A toy unicorn, made 100,000 times a year, needs a spiral horn that glows from an LED in its foot, can't poke an eye, and stays on when a child pulls it with 67 N or drops the toy from 0.9 m. The datum is the point where the horn's axis meets the flat inner face of the brow, which is tilted 8° from square to the axis; from there a 22.3 mm hole leads out through the brow, and the horn may reach 45 mm. The LED sits in a disc, 18.35 mm across and 2.4 mm thick, that enters from behind until its front face is 3 mm ahead of the datum.

It must pass light and survive falls, so I choose tinted polycarbonate, injection moulded.

The horn goes in from inside the head. A flange of 24.4 mm, tilted by the same 8°, lies behind the 22.3 mm hole, so a pull of 67 N is borne by about 77 mm² of brow at under 1 MPa. Glue keeps it from turning and from being pushed in, which a drop will test.

The spiral steps in every 7 mm along a cone. Its ridges are shallow: along most of the cone even the steepest flank keeps about 0.7° of draft, so the horn leaves a plain cavity without slides. The tip is a dome 8.5 mm across.

Inside, an 18.4 mm seat takes the lamp's disc against a small step. Above it the bore tapers with the outside, which keeps the wall near 2 mm up to the dome, so that the horn glows evenly and doesn't sink.

The model, in CadQuery:

```python
"""Horn. Z runs along its axis to the tip, and the datum on the brow's inner face is at z = -6.8."""

import math
import cadquery as cq

DRAFT = 0.7
HORN_L = 33.5
HORN_D = 20.4
HORN_TIP_D = 8.5
HORN_PITCH = 7
HORN_SEAT = -6.8
HORN_SEAT_TILT = 8
HORN_FOOT_D = 21.8
HORN_FLANGE_D = 24.4
HORN_BORE = 18.4
HORN_STEP = -3.8


def sin(degrees):
    return math.sin(math.radians(degrees))


def cos(degrees):
    return math.cos(math.radians(degrees))


def tan(degrees):
    return math.tan(math.radians(degrees))


def loop(ring):
    return cq.Wire.assembleEdges([cq.Edge.makeSpline(ring, periodic=True, parameters=list(range(len(ring) + 1)))])


def lofted(rings):
    """The smooth solid through the rings."""
    return cq.Solid.makeLoft([loop(ring) for ring in rings])


def post(at, way, d, length, draft):
    """A round post, d across where it starts; a positive draft widens it along its way."""
    return cq.Solid.makeCone(d / 2, d / 2 + length * tan(draft), length, cq.Vector(*at), cq.Vector(*way))


HORN_BACK = cq.Plane(origin=(0, 0, HORN_SEAT), xDir=(1, 0, 0), normal=(0, sin(HORN_SEAT_TILT), cos(HORN_SEAT_TILT)))  # the brow's inside, as the horn has it


def spiral(angle):
    """The ridge of a spiral step, as a share of the step's height. It never leans over."""
    return 0.2 * sin(angle) - 0.05 * sin(2 * angle)


def horn_rings():
    """A cone that steps in along a spiral, with a round tip."""
    rings, straight, fall = [], HORN_L - HORN_TIP_D / 2, (HORN_D - HORN_TIP_D) / 2 / (HORN_L - HORN_TIP_D / 2)
    for k in range(-4, 37):
        z = straight * k / 36
        fade = max(0, min(1, (z - 1) / 4, (straight - z) / 3))
        radii = [HORN_D / 2 - fall * z + fade * fall * HORN_PITCH * spiral(360 * z / HORN_PITCH - 15 * j) for j in range(24)]
        rings.append([cq.Vector(r * cos(15 * j), r * sin(15 * j), z) for j, r in enumerate(radii)])
    for t in range(25, 90, 12):
        r = HORN_TIP_D / 2 / cos(13)
        rings.append([cq.Vector(r * cos(t) * cos(15 * j), r * cos(t) * sin(15 * j), straight + r * (sin(t) - sin(13))) for j in range(24)])
    return rings


def horn_bore():
    """A seat for the lamp holder with its lead-in, and the taper above it."""
    r = HORN_BORE / 2
    return (
        cq.Workplane("XZ")
        .polyline([(0, -12), (r + 0.3, -12), (r, HORN_STEP - 2.6), (r, HORN_STEP), (r - 0.3, HORN_STEP), (2.2, HORN_L - 4), (0, HORN_L - 4)])
        .close()
        .revolve(360, (0, 0), (0, 1))
    )


flange = (
    cq.Workplane("XY", origin=(0, 0, -12))
    .circle(HORN_FLANGE_D / 2)
    .extrude(10)
    .intersect(cq.Workplane(HORN_BACK).rect(40, 40).extrude(-1.3))
)

horn = (
    cq.Workplane(obj=lofted(horn_rings()))
    .union(cq.Workplane(obj=post((0, 0, -3.1), (0, 0, -1), HORN_FOOT_D, 8, DRAFT)))
    .cut(cq.Workplane(HORN_BACK).workplane(offset=-0.5).rect(60, 60).extrude(-20))
    .union(flange)
    .cut(horn_bore())
)

result = horn
```
